- Fills the space between a pool robot's roller tube and the soft brush sleeve round it, and turns the sleeve.
- Four in a row on each roller, 77 mm of length for each, between two wheel hubs that stand 308 mm apart.
- Datum: the axle, at the core's middle.
- Inside: stainless tube, 12 mm square, corner radius 2.5 mm. The core must stay put on it without screws or glue.
- Outside: a rubbery sleeve with a 42.2 mm bore, stretched on. It has four lengthwise grooves, 90° apart, 2.6 mm wide, whose floors lie 22.6 mm from the axle.
- Load: up to 3.6 N m a roller; about 26 N from each foam ring when the robot stands on dry ground.
- No trapped air: it would make the robot float.
- Chlorinated or salt water.
- Needed: 160,000 a year.

At 160,000 a year this must be a cheap piece from a simple mould. PP is light, stands chlorine, and is stiff enough for 26 N on a 43 mm drum.

- A 2.5 mm web sits at mid-length, and everything else grows from it to both sides. The mould parts there, so each half needs draft over only 38 mm, and the piece has no wrong way round.
- The rim is 43 mm across at the web, 0.8 mm more than the sleeve's bore, and 3.1 mm thick there, thinning to 1.9 mm near the ends. Four keys, 2.8 mm wide, stand 1.1 mm proud and turn the sleeve.
- A square hub grips the tube by a slight interference at the web only. Toward the ends its bore opens, which leads the tube in. The flats alone are 0.08 mm tight, while tube and bore can each be 0.1 mm off, so on them a core could sit up to 0.12 mm loose. Each of the four flats therefore has a crush rib at the web, 0.15 mm high, which runs out about 5 mm to either side. Across the ribs the fit is 0.38 mm tight, and at the loosest still 0.18 mm.
- Four spokes on each side join hub and rim, in line with the keys.
- Four 5 mm holes in the web let the air out, so the core floods.
- The core is 76.5 mm long. Moulded PP of this length can come out 0.3 mm longer, and four such cores take up 307.2 mm of the 308 mm between the wheel hubs. Cores drawn at the full 77 mm could overrun it by 1.2 mm.

CAD program (CadQuery, mm):

```python
"""Roller core."""

import math
import cadquery as cq

DRAFT = 0.6  # degrees, on the hub's outside, the spokes and the keys; rim and bore have slopes of their own
LEAN = math.tan(math.radians(DRAFT))
CORE_D, CORE_L, CORE_KEY = 43, 77, 1.1
TUBE = 12
TUBE_R = 2.5


def stepped(x0, x1, width, levels, radius=0):
    """A rectangle from x0 to x1, centred on the x axis, carried through levels (height, grow)."""
    sections = []
    for z, grow in levels:
        section = cq.Sketch().rect(x1 - x0 + 2 * grow, width + 2 * grow)
        if radius:
            section = section.vertices().fillet(radius + grow).reset()
        sections.append(section.moved(cq.Location((x0 + x1) / 2, 0, z)))
    return cq.Workplane("XY").placeSketch(*sections).loft(ruled=True)


def drafted(x0, x1, width, h0, h1, radius=0):
    """A rectangle extruded from h0, narrowing toward h1 by the draft."""
    return stepped(x0, x1, width, [(h0, 0), (h1, -LEAN * (h1 - h0))], radius)


r, h = CORE_D / 2, CORE_L / 2 - 0.25  # 0.5 shorter than its place, for the spread of moulded PP

core = (
    cq.Workplane("XZ")
    .polyline([(0, 0), (r, 0), (r - 0.6, h - 0.6), (r - 1.1, h), (r - 2.5, h), (r - 3.1, 1.25), (0, 1.25)])
    .close()
    .revolve(360, (0, 0, 0), (0, 1, 0))
)
hub = TUBE + 5.8
core = core.union(drafted(-hub / 2, hub / 2, hub, 1, h, 4))

# spokes, and keys for the skin
spoke = drafted(8, r - 1.5, 2.2, 1, h - 2)
key = drafted(r - 1.5, r + CORE_KEY, 2.8, 0, h - 2)
for angle in (0, 90, 180, 270):
    core = core.union(spoke.rotate((0, 0, 0), (0, 0, 1), angle))
    core = core.union(key.rotate((0, 0, 0), (0, 0, 1), angle))

# the air leaves, and the core floods
core = core.cut(cq.Workplane("XY").polarArray(14.7, 45, 360, 4).circle(2.5).extrude(2))

core = core.cut(stepped(-TUBE / 2, TUBE / 2, TUBE, [(0, -0.04), (h - 1, 0.38), (h, 0.8)], TUBE_R))

# crush ribs, 0.15 high at the web, which run out into the bore's flats
rib = stepped(TUBE / 2 - 0.19, TUBE / 2 + 1, 1, [(0, 0), (6, -0.24)])
for angle in (0, 90, 180, 270):
    core = core.union(rib.rotate((0, 0, 0), (0, 0, 1), angle))

result = core.union(core.mirror("XY"))
```
